In a gym's weight stack, a rod hangs from the top plate through the middle of 15 iron plates. A pin pushed under the chosen plate, and through the rod, decides how many rise. One per machine, 1,000 a year.

Heights are from the top plate's underside.
- Top plate: 25.5 mm bore, its boss ending at +50 mm; an M10 screw comes in from one side at +12.7 mm, through a clearance hole, and ends 9 mm past the rod's axis. It has no nut, so the rod must hold its thread.
- Plates: 25.4 mm thick plus 0.04 mm of paint on each face, 27 mm bore. Each has a pin groove 13 mm high in its underside.
- Pin: 10 mm diameter.
- Cable: ends in an M12 stud above the rod. It needs at least 18 mm of thread, and 40 mm of adjustment beyond that.
- Load: 1,000 N.
- The rod lifts out of the plates left behind and must find their bores again on the way down.
- The frame is 533 mm below the datum.

The load is small: 1,000 N on the 220 mm² left beside a pin hole is under 5 MPa. Mild steel bar, 25 mm in diameter, turned, drilled and zinc plated, is enough, and it fits the top plate's bore with 0.5 mm to spare.

Pitch matters more. Fifteen painted plates stand 1.2 mm taller than bare ones. At a 25.4 mm pitch the lowest pin would have only 0.3 mm left above it in its groove, so I drill the 11 mm holes at 25.48 mm, each centred on its groove.

The M12 thread is 58 mm deep, for 18 mm of hold and 40 mm of adjustment, and the tap drill goes 6 mm further. That hole must end above the cross screw, so the rod stands 86 mm above the datum, which leaves 4 mm between the two. The cross hole is tapped M10, as nothing else holds that screw. The lower end tapers to 14 mm over its last 15 mm to find the plates' 27 mm bores.

The part in CadQuery (millimetres):

```python
"""Selector rod."""

import cadquery as cq

PIN_HOLE = 11
BOLT_TAKE_UP = 40
PLATES = 15
PITCH = 25.4
SELECTOR = 25
SELECTOR_UP = 86
SELECTOR_PITCH = PITCH + 2 * 0.04
BOLT_IN = 18
PIN_GROOVE = (14, 13)  # across the underside of each plate: wide, deep


def drill(d, *heights, length=130):
    """Holes across the rod at each height, half of their length to each side."""
    return (
        cq.Workplane("XZ")
        .pushPoints([(0, z) for z in heights])
        .circle(d / 2)
        .extrude(length / 2, both=True)
    )


def tapped(d, depth, mouth):
    """Blind thread, down from its mouth; the tap drill goes 6 further."""
    top = cq.Workplane("XY", origin=(0, 0, mouth))
    thread = top.circle(d / 2).extrude(-depth)
    tap_drill = top.circle({8: 6.8, 10: 8.5, 12: 10.2}[d] / 2).extrude(-(depth + 6))
    return thread.union(tap_drill)


def turned(*profile):
    """A round piece from its (radius, z) corners."""
    return cq.Workplane("XZ").polyline(profile).close().revolve(360, (0, 0), (0, 1))


result = (
    turned(
        (0, -PLATES * PITCH - 26),
        (7, -PLATES * PITCH - 26),
        (SELECTOR / 2, -PLATES * PITCH - 11),
        (SELECTOR / 2, SELECTOR_UP),
        (0, SELECTOR_UP),
    )
    .cut(drill(PIN_HOLE, *[PIN_GROOVE[1] / 2 - SELECTOR_PITCH * (k + 1) for k in range(PLATES)]))
    .cut(drill(10, PITCH / 2))  # M10 thread for the cross screw, drawn at its full diameter
    .cut(tapped(12, BOLT_IN + BOLT_TAKE_UP, SELECTOR_UP))
)
```
